A palletizing robot's waist is stopped in a runaway by a peg that slides in a guide on the fixed base, and this part is that guide; 400 are needed a year. Taking the base's flat seat as datum, the Ø40 peg stands on a foot 60 wide, 193 long and 24.7 high, slides 64 mm each way and may be driven 68 mm further, while a buffer ring on it starts 37 mm up and is pushed at about 45 mm. Round the foot lies a 15 mm thick stretch frame, 81 wide outside its legs, with a 321 mm long window, whose ears reach 62 mm either side of the centre line and must hang on the guide's ends at 135 kN on average, while its two legs, each 10 × 15 mm of annealed 304 stainless steel, stretch; the base has eight M12 threads at ±52 across and ±45 and ±135 along.

The guide must let the peg slide, hold its foot down and anchor the stretch frame. It is milled from C45 flat bar, 130 × 320 × 35 mm, which leaves 2 mm under the buffer.

Two channels are cut from below and run out at both ends, because the foot leaves the guide when the frame stretches. One is 82 × 15.5 mm for the frame's legs, the other 60.5 × 25 mm for the foot. The push comes at 45 mm and the frame pulls at 7.5 mm, so the foot tries to tip. The 10 mm roof over the channel holds it down. The slot for the peg is 41 × 304 mm, the peg plus 132 mm each way.

The 320 mm length leaves 0.5 mm at each end of the frame's window. The ears bear on two end faces of about 21 × 15 mm, so the average pull of 135 kN gives 214 MPa. The frame hardens as it stretches: at a tensile strength of about 600 MPa its 300 mm² of legs can pull at up to 180 kN, which gives 286 MPa, still under the 305 MPa at which normalised C45 yields. Eight M12 screws share the pull at 17 kN each on average and 22.5 kN at most, with their heads sunk 13 mm deep.

The model, in CadQuery:

```python
"""Stop cage."""

import cadquery as cq

CLEAR = {3: 3.4, 4: 4.5, 5: 5.5, 6: 6.6, 8: 9, 10: 11, 12: 13.5, 16: 17.5, 20: 22}
PEG_TRAVEL = 64
STRETCH = 68
CAGE_W = 130
CAGE_L = 320
CAGE_H = 35
CAGE_SCREWS = [(x, y) for x in (-52, 52) for y in (-135, -45, 45, 135)]
PEG_D = 40
PEG_FOOT_W = 60
PEG_FOOT_H = 24.7
STRETCH_T, STRETCH_LEG, STRETCH_WINDOW = 15, 10, (PEG_FOOT_W + 1, CAGE_L + 1)

CAGE_CHANNELS = (STRETCH_WINDOW[0] + 2 * STRETCH_LEG + 1, STRETCH_T + 0.5), (PEG_FOOT_W + 0.5, PEG_FOOT_H + 0.3)
CAGE_SLOT, CAGE_SCREW_Z = (PEG_D + 2 * (PEG_TRAVEL + STRETCH), PEG_D + 1), CAGE_H - 13

part = cq.Workplane("XY").box(CAGE_W, CAGE_L, CAGE_H, centered=(True, True, False))
for wide, high in CAGE_CHANNELS:
    part = part.cut(cq.Workplane("XY").box(wide, CAGE_L, 2 * high))

result = (
    part.faces(">Z").workplane(origin=(0, 0, 0))
    .slot2D(*CAGE_SLOT, angle=90)
    .cutThruAll()
    .faces(">Z").workplane(origin=(0, 0, 0))
    .pushPoints(CAGE_SCREWS)
    .cboreHole(CLEAR[12], 20, CAGE_H - CAGE_SCREW_Z)
)
```
